Design the beam of a rocker that carries a hub-motor wheel at one end and a caster at the other. The datum is the wheel's axle, x to the rear, z up, y from the beam's middle.

- Axle: 16 mm, with two level flats 14 mm apart. A steel clamp, 48 x 36 x 8 mm, holds it from below with M6 screws at x = ±15, y = ±9. Motor torque peaks at 16 N m.
- Pivot: x = 175, z = 0. Two flanged bushes, 16 mm outside and 12 mm long with 2 mm flanges, go between posts 40.4 mm apart.
- Caster arm: lies at z = 25, M6 at x = 135 and 190, y = ±9.
- Cable bracket: also at z = 25, M6 at x = 100, y = ±9.
- Spring seat: M6 stud at x = 40, z = 25.
- Droop stop: 20 mm across, its top at z = -24, x = 40. The beam should meet it after 4 degrees.

A sill can put 675 N on the tyre, whose middle is 51 mm to one side of the beam's. 200 a year.

Every interface can be cut from a plain bar in a few clampings, so this is a milled block of 6061, 230 x 36 x 39 mm. At 200 a year a casting tool would not pay.

The width leaves 0.2 mm of play at each bush flange. The top is at z = 25, where arm, bracket and spring seat lie. The underside is at z = -14, 10 mm above the droop stop, whose front edge is 145 mm from the pivot: 4 degrees there are 10.1 mm.

The axle lies in a 16.2 mm groove with its upper flat on the groove's floor. The clamp's recess is cut so that the clamp stops 0.5 mm short of the beam. Its screws therefore squeeze the axle, not the block. Above the groove 18 mm of metal remain.

Bending at the pivot bore is at most 675 N x 175 mm = 118 N m from the tyre's load plus 16 N m from the motor, 134 N m in all, about 23 MPa. The load also twists the beam by 675 N x 51 mm = 34 N m, about 12 MPa of shear in the 18 mm above the groove. The holes are tapped 17 mm deep, so that the screws engage about two diameters, because aluminium threads are weak.

CAD program (CadQuery, mm):

```python
"""Wheel carrier. The rocker's beam. The axle's upper flat bears on the floor of the groove.
Here z = 0 is the beam's underside, 14 below the axle; AXLE_Z, CARRIER_Z, CASTER_H and CLAMP_TOP are heights above the floor"""

import cadquery as cq

WHEEL_D = 150
AXLE_D = 16
AXLE_FLATS = 14
SHEATH_SCREW_X = 100
SHEATH_SCREW_Y = 9
PIVOT_X = 175
BUSH_D = 16
CARRIER_XS = (-32, 198)
CARRIER_W = 36
CARRIER_R = 6
CARRIER_Z = 61
CLAMP_L = 48
CLAMP_SCREW_X = 15
CLAMP_SCREW_Y = 9
CARRIER_TAP = 17
CASTER_ARM_SCREW_XS = (135, 190)
CASTER_ARM_SCREW_Y = 9
SPRING_X = 40
CASTER_H = 100
AXLE_Z = WHEEL_D / 2
CARRIER_H = CASTER_H - CARRIER_Z  # the caster's arm lies on the carrier's top
CLAMP_TOP = AXLE_Z - AXLE_FLATS / 2
CLAMP_SEAT = CLAMP_TOP - CARRIER_Z + 0.5  # the clamp stops short of this face, so that it grips the axle
RECESS_L, GROOVE_W = CLAMP_L + 2, AXLE_D + 0.2


def grid(xs, ys):
    return [(x, y) for x in xs for y in ys]


def both(size):
    return (-size, size)


SHEATH_HOLES = grid([SHEATH_SCREW_X], both(SHEATH_SCREW_Y))
CASTER_ARM_HOLES = grid(CASTER_ARM_SCREW_XS, both(CASTER_ARM_SCREW_Y))
CLAMP_HOLES = grid(both(CLAMP_SCREW_X), both(CLAMP_SCREW_Y))

pivot = (
    cq.Workplane("XZ", origin=(PIVOT_X, 0, AXLE_Z - CARRIER_Z))
    .circle(BUSH_D / 2)
    .extrude(CARRIER_W / 2, both=True)
)
recess = cq.Workplane("XY").box(RECESS_L, 2 * CARRIER_W, CLAMP_SEAT, centered=(True, True, False))
groove = cq.Workplane("XY").box(
    GROOVE_W, 2 * CARRIER_W, CLAMP_TOP + AXLE_FLATS - CARRIER_Z, centered=(True, True, False)
)
clamp_taps = (
    cq.Workplane("XY", origin=(0, 0, CLAMP_SEAT))
    .pushPoints(CLAMP_HOLES)
    .circle(6 / 2)
    .extrude(CARRIER_TAP)
)
top_taps = (
    cq.Workplane("XY", origin=(0, 0, CARRIER_H))
    .pushPoints([(SPRING_X, 0), *SHEATH_HOLES, *CASTER_ARM_HOLES])
    .circle(6 / 2)
    .extrude(-CARRIER_TAP)
)

carrier = (
    cq.Workplane("XY")
    .center(sum(CARRIER_XS) / 2, 0)
    .rect(CARRIER_XS[1] - CARRIER_XS[0], CARRIER_W)
    .extrude(CARRIER_H)
    .edges("|Z")
    .fillet(CARRIER_R)
    .cut(pivot)
    .edges()
    .filter(lambda e: e.IsClosed())
    .chamfer(0.5)
    .cut(recess)
    .cut(groove)
    .cut(clamp_taps)
    .cut(top_taps)
)

result = carrier
```
